Two sheet-steel handles hinge on this fastener at the front of a pair of hand shears.

- It passes through four ears, each 2 mm thick with a 5.1 mm hole. From the middle plane, the ears lie at 3.7 to 5.7 mm and 6.0 to 8.0 mm on both sides. On each side the two ears belong to different handles.
- A spring bush with a 5.3 mm bore fills the space between the inner ears.
- The handles turn 31 degrees against each other at every stroke and must stay free however firmly the fastener is tightened.
- Load: 1,230 N across the axis, about half of it passing between the ears on each side.
- It is secured by an M4 self-locking nut, 5 mm high, on a washer 0.8 mm thick with a 4.3 mm bore. The driver is a size 2 cross-head.
- It must resist rain, and 100,000 a year are needed.

The joint must be tight on its nut and free on its ears, so this is a shoulder screw. The ears measure 16.0 mm overall and the plain journal is 16.1 mm long. The washer cannot pass the shoulder, which leaves 0.1 mm of end play at any sensible torque.

The journal is 4.88 mm, which leaves room in the 5.1 mm holes for plating. Half the load, 615 N, acting over the 2.3 mm between neighbouring ears bends it to about 125 MPa. That is modest for hardened 23MnB4.

The screw is cold headed, its thread rolled, then hardened and nickel plated. Its M4 end is 7 mm long: 5.8 mm for washer and nut, the rest to spare. One pitch of run-out, 0.7 mm, hides inside the washer. The low domed head is 9.8 mm across, with a recess for the size 2 driver.

The part in FreeCAD (millimetres):

```python
"""Pivot screw. The head's underside is at z = 0 and the shank points down; the middle plane of the ears is at z = -8."""

import math

import FreeCAD as App
import Part
from FreeCAD import Vector

SCREW_SHANK = 4.88
SCREW_D, SCREW_PITCH, SCREW_END = 4, 0.7, 7  # M4, beyond the shoulder
END_PLAY, TIP = 0.1, 0.6  # along the handle pivot; chamfer on the threads
HEAD_D, HEAD_RIM, HEAD_H, HEAD_R = 9.8, 0.9, 2.8, 7
CROSS_L, CROSS_W, CROSS_DEPTH = 4.4, 1, 2.2  # for a size 2 cross-head driver; the wings are straight-sided
CROSS_CONE = [(1.7, 0.2), (0.9, CROSS_DEPTH), (0, 2.7)]  # radius and depth of the recess's middle
NECK_D = 6
SHEET, CHANNEL = 2, 3.7  # thickness; half the inside width
CHEEK = CHANNEL + SHEET
STEP = SHEET + 0.3
PIVOT_GRIP = 2 * (CHEEK + STEP) + END_PLAY


def blank_radius(d, pitch):
    """Of a shank before its thread is rolled."""
    return round(d - 0.65 * pitch, 2) / 2


def threaded_end(d, pitch, shoulder, length):
    """The half section from a shoulder down: one pitch of run-out, then the thread."""
    r = blank_radius(d, pitch)
    return [(r, -shoulder), (r, -shoulder - pitch), (d / 2, -shoulder - pitch), (d / 2, TIP - length), (d / 2 - TIP, -length), (0, -length)]


def cross():
    """The corners of a cross recess."""
    arm = [(CROSS_W / 2 + 0.5, -CROSS_W / 2), (CROSS_L / 2, -CROSS_W / 2), (CROSS_L / 2, CROSS_W / 2), (CROSS_W / 2 + 0.5, CROSS_W / 2)]
    return [(x * c - y * s, x * s + y * c) for c, s in [(1, 0), (0, 1), (-1, 0), (0, -1)] for x, y in arm]


def screw_shank(neck, grip):
    """The half section from the head down to the shoulder: the neck, if there is one, and the journal."""
    top = [(NECK_D / 2, 0), (NECK_D / 2, -neck)] if neck else []
    return [*top, (SCREW_SHANK / 2, -neck), (SCREW_SHANK / 2, -neck - grip)]


def screw_head():
    """The half section from the recess over the dome to the rim."""
    cone = [Vector(r, 0, HEAD_H - depth) for r, depth in CROSS_CONE]
    start, end = cone[0], Vector(HEAD_D / 2, 0, HEAD_RIM)
    chord = end - start
    rise = HEAD_R - math.sqrt(HEAD_R**2 - (chord.Length / 2) ** 2)
    top = (start + end) * 0.5 + Vector(-chord.z, 0, chord.x) * (rise / chord.Length)
    return [
        *Part.makePolygon(cone[::-1]).Edges,
        Part.Arc(start, top, end).toShape(),
        Part.makeLine(end, Vector(HEAD_D / 2, 0, 0)),
    ]


neck = 0
grip = PIVOT_GRIP

shank = [
    (HEAD_D / 2, 0),
    *screw_shank(neck, grip),
    *threaded_end(SCREW_D, SCREW_PITCH, neck + grip, neck + grip + SCREW_END),
    (0, HEAD_H - CROSS_CONE[-1][1]),
]
section = Part.Wire(screw_head() + Part.makePolygon([Vector(r, 0, z) for r, z in shank]).Edges)
screw = Part.Face(section).revolve(Vector(0, 0, 0), Vector(0, 0, 1), 360)

corners = [Vector(x, y, HEAD_H) for x, y in cross()]
recess = Part.Face(Part.makePolygon(corners + corners[:1])).extrude(Vector(0, 0, -CROSS_DEPTH))

result = screw.cut(recess)
Part.show(result)
```
